We need the front panel for the valve sequencer of a vacuum coater, 25 a year. It fills half a 19 inch rack place, 241.3 wide and 133.35 high. From the panel's centre, M5 rack screws sit at x = ±111.9, y = ±28.6.

It carries these bought controls; the snap barbs of the lamps and rockers suit a 3 mm panel:
- seven legend lamps, cut-out 24 x 8, bezel 31 x 11
- five rocker switches, cut-out 11 x 26, bezel 15 x 31; one works the hoist
- a key switch, hole 16.2, bezel 22
- a seven-way rotary switch in 30° steps, hole 10.2, with a pointer reaching 21 from its axis

Four M4 screws also go in at x = ±95, y = -49 and -13. A chassis behind leaves x = ±100 free, from y = -60 upward. Indoor use, pressed by hand; the markings must outlast wiping.

The barbs fix the thickness at 3 mm. I choose 5052 aluminium sheet, cut by laser and painted: light, and four turns of M4 thread fit in its thickness. The outline is 240.5 x 132.6, which leaves 0.8 between neighbouring panels.

The hand controls that are used most sit in one row at y = -34: key, hoist switch, then four rockers at a pitch of 25. That leaves 10 between their bezels. The hoist switch is 41 from the first valve rocker, so it isn't pressed for one of them.

The rotary switch stands above, with three lamps on each side and one over it. Seven ticks, one for each way, run from 13 to 23 out from its axis, so they show past the pointer. They are engraved 0.3 deep before painting, and can't be wiped off.

The five rockers look alike, so without names the wrong valve can be opened, or the hoist sent the wrong way. I therefore have names engraved 0.3 deep along with the ticks, in capitals 3 high, and filled with dark paint once the panel is painted. UP stands over the hoist switch at y = -14, and DOWN under it at y = -56. In line with DOWN, the valve rockers are named ROUGH, FORE, MAIN and VENT. The key has a name for each way it turns: START on the left and VENT on the right.

The part in CadQuery (millimetres):

```python
"""Sequencer panel."""

import cadquery as cq

RACK_W, RACK_U, PANEL_T, PANEL_GAP = 482.6, 44.45, 3, 0.8
RACK_HOLE_IN, RACK_HOLE_PITCH = 8.75, 57.15

CUTOUT = {
    "Key switch": 16.2, "Pointer knob": 10.2,
    "Legend lamp": (24, 8), "Rocker switch": (11, 26), "Hoist switch": (11, 26),
}
LAYOUT = {
    "Legend lamp": [(u, v) for u in (-84, -2) for v in (8, 24, 40)] + [(-43, 52)], "Pointer knob": [(-43, 10)], "Key switch": [(-81, -34)],
    "Hoist switch": [(-39, -34)], "Rocker switch": [(2 + 25 * k, -34) for k in range(4)],
}

SWITCH_ROW_SCREWS = [(u, v) for u in (-95, 95) for v in (-49, -13)]
MODE_TICKS, MODE_TICK_R, MODE_TICK_L = range(0, 181, 30), 18, 10
NAME_SIZE = 4.2  # gives capitals 3 high
NAMES = [("UP", -39, -14)] + [(name, u, -56) for name, u in (
    ("START", -90), ("VENT", -72), ("DOWN", -39), ("ROUGH", 2), ("FORE", 27), ("MAIN", 52), ("VENT", 77))]

width, height = RACK_W / 2, 3 * RACK_U - PANEL_GAP

part = (
    cq.Workplane("XY")
    .rect(width - PANEL_GAP, height)
    .extrude(-PANEL_T)
    .edges("|Z")
    .fillet(1)
    .rarray(width - 2 * RACK_HOLE_IN, RACK_HOLE_PITCH, 2, 2)
    .hole(5.5)
)

for kind, points in LAYOUT.items():
    if isinstance(CUTOUT[kind], tuple):
        part = part.pushPoints(points).rect(*CUTOUT[kind]).cutBlind(-PANEL_T)
    else:
        part = part.pushPoints(points).hole(CUTOUT[kind])

part = part.pushPoints(SWITCH_ROW_SCREWS).hole(4)

# the names of the key's two ways, the hoist's two ways and the four valves, filled with dark paint
for name, u, v in NAMES:
    part = part.cut(cq.Workplane("XY", origin=(u, v, 0)).text(name, NAME_SIZE, -0.3))

# a tick for each of the seven modes
ticks = (
    cq.Workplane("XY", origin=(*LAYOUT["Pointer knob"][0], 0))
    .polarArray(MODE_TICK_R, 0, 180, len(MODE_TICKS))
    .rect(MODE_TICK_L, 1)
    .extrude(-0.3)
)

result = part.cut(ticks)
```
